A 12 kg instrument cover drops over a base pan and needs something inside each of its side panels to rest on the pan's edge. The side panel is 1.5 mm steel; its inner face is the datum. The pan's side is 2 mm thick, ends at a level top edge, and nominally stands 0.8 mm inward of the datum, but the cover can sit 0.8 mm off to either side. The panel's inner face is free for 40 mm above that edge and for more than 450 mm along it, with 6 mm of room inward. The cover is lifted off and put back at each major service. Each machine takes two, so plan for 400 a year.

What matters is how far the part reaches inward. With the cover pushed fully to one side, the gap on the other grows to 1.6 mm. A 3 mm bar still lies on 1.4 mm of the pan's edge there; a 1.5 mm strip would miss it and the cover would drop.

So this is a flat bar of 3 mm DC01, 8 mm high and 350 mm long, laser cut and welded flat against the panel. The height gives the weld an edge to run on, well clear of the bearing edge. Spread over that length, 59 N a side is negligible, and the long contact keeps the cover from rocking.

The corners are rounded to 1 mm. It is powder coated together with the cover.

The part in CadQuery (millimetres):

```python
"""Cover ledge, drawn for the left panel: x runs inward from the panel's inner face, z upward from the base pan's underside (the pan's edge lies at 45), and y rearward from the axis of the instrument's carousels."""

import cadquery as cq

PLATE = 3.0
PAN_SIDE_H = 45
COVER_LEDGE, COVER_LEDGE_Y = (350, 8), 35  # the cover rests on the pan's sides

result = (
    cq.Workplane("YZ")
    .center(COVER_LEDGE_Y, PAN_SIDE_H + COVER_LEDGE[1] / 2)
    .rect(*COVER_LEDGE)
    .extrude(PLATE)
    .edges("|X")
    .fillet(1)
)
```
